- Housing of a self-sealing helium port. Datum: the shoulder it seats on, z outward.
- Inner end: 25.4 mm shoulder, male 7/8-20 UNEF from z = 3.5 to 9.5. An O-ring, 23.3 mm across, lies between z = 1.4 and 3.5 and needs a 22.7 mm bore.
- A 20.7 mm disc lies from z = 9.5 to 11.5, captive but not clamped.
- A valve head, 17.5 mm across, shuts outward. Its 45 degree land meets the seat at 16.7 mm diameter, z = 28.7. It opens 3.7 mm and needs 64 mm² round it. Its 14 mm nose reaches z = 31.
- Outer end at z = 35: a 1-20 UNEF hose nut. A 21.6 x 17.5 x 1.5 mm gasket lies from z = 32.9 and must stay in unaided.
- Loads: 61 Nm by spanner, 28 bar, 400 N sideways at the outer end.
- 4,000 a year, indoors.

Hexagon bar, 28.6 mm across flats, supplies the spanner faces. It is never welded, so 11SMnPb30 suits it: it turns quickly and takes zinc against rust.

Seat, bore and inner thread are cut in one chucking, so the valve closes centrally. The 90 degree seat narrows to a 14.5 mm throat. The 20 mm chamber leaves 74 mm² round the head.

A step at z = 11.8 keeps the disc in with 0.3 mm of play, so the body seats on its shoulder and not on the disc. A 20 degree lead-in opens to 23.7 mm and gathers the O-ring. At the mouth, a 20.6 mm lip holds the gasket in its groove.

The lead-in costs bearing area. The end face keeps only 65 mm², so 61 Nm, about 13.7 kN, presses it with 211 MPa. This is the body's most loaded face.

The part in build123d (millimetres):

```python
"""Coupling body."""

from math import radians, tan
from build123d import *

LEAD_ANGLE = 20
PITCH = 1.27
UNION_THREAD_D = 25.4  # 1-20 UNEF, takes the union nut of a dash 8 self-sealing hose half
ADAPTER_THREAD_D = 22.225  # 7/8-20 UNEF
BOSS_D = 25.4
SPIGOT_L = 9.5  # four turns engage: 54 MPa of shear at 61 Nm
THREAD_CHAMFER = 0.9
BODY_L = 35
TAIL_L = 5
HEX_AF, HEX_CORNER_D, HEX_L, HEX_CHAMFER = 28.6, 31.8, 5, 0.5  # 1 1/8 inch spanner
HEX_FACE_D, HEX_END, BODY_FILLET = HEX_AF - 0.4, TAIL_L + HEX_L, 1.2
GLAND_D, GLAND_L, GLAND_LEAD = 22.7, 3.7, 1.4  # opens to 23.7 for a ring of 23.3
INNER_THREAD_Z, CORE_D, CHAMBER_D = 9.8, 20.9, 20
MOUTH_D, MOUTH_DEPTH, THROAT_D, THROAT_L = 20.6, 2.1, 14.5, 3.1
GASKET_D = 21.6
GASKET_T = 1.5
GASKET_Z = BODY_L - MOUTH_DEPTH
SEAT_Z = GASKET_Z - THROAT_L  # a 90 degree seat starts here
RETAINER_T = 2
SPRING_Z = SPIGOT_L + RETAINER_T
STEP_Z = SPRING_Z + 0.3  # the body bottoms on the shoulder, not on the retainer
LEAD_SLOPE = tan(radians(LEAD_ANGLE))
BODY_TAIL = [(BOSS_D / 2, 0), (BOSS_D / 2, TAIL_L), (HEX_FACE_D / 2, TAIL_L), (HEX_CORNER_D / 2, TAIL_L + HEX_CHAMFER)]
BODY_INSIDE = [
    (GLAND_D / 2 + GLAND_LEAD * LEAD_SLOPE, 0), (GLAND_D / 2, GLAND_LEAD), (GLAND_D / 2, GLAND_L),
    (CORE_D / 2, GLAND_L + PITCH / 2), (CORE_D / 2, STEP_Z), (CHAMBER_D / 2, STEP_Z),
    (CHAMBER_D / 2, SEAT_Z - (CHAMBER_D - THROAT_D) / 2), (THROAT_D / 2, SEAT_Z), (THROAT_D / 2, BODY_L)]
ON_BASE = (Align.CENTER, Align.CENTER, Align.MIN)

radius, corner, flat = UNION_THREAD_D / 2, HEX_CORNER_D / 2, HEX_FACE_D / 2
with BuildPart() as body:
    with BuildSketch(Plane.XZ) as section:
        Polygon(
            *BODY_TAIL, (corner, HEX_END - HEX_CHAMFER), (flat, HEX_END), (radius, HEX_END),
            (radius, BODY_L - THREAD_CHAMFER), (radius - THREAD_CHAMFER, BODY_L), *BODY_INSIDE[::-1], align=None)
        fillet(section.vertices().sort_by_distance((radius, HEX_END))[0], BODY_FILLET)
    revolve()
    with BuildSketch():
        RegularPolygon(HEX_AF / 2, 6, major_radius=False)
    extrude(amount=BODY_L, mode=Mode.INTERSECT)
    Cylinder(ADAPTER_THREAD_D / 2, INNER_THREAD_Z, align=ON_BASE, mode=Mode.SUBTRACT)
    with Locations((0, 0, GASKET_Z)):  # mouth, and the gasket's groove behind its lip
        Cylinder(MOUTH_D / 2, MOUTH_DEPTH, align=ON_BASE, mode=Mode.SUBTRACT)
        Cylinder(GASKET_D / 2, GASKET_T, align=ON_BASE, mode=Mode.SUBTRACT)

result = body.part
```
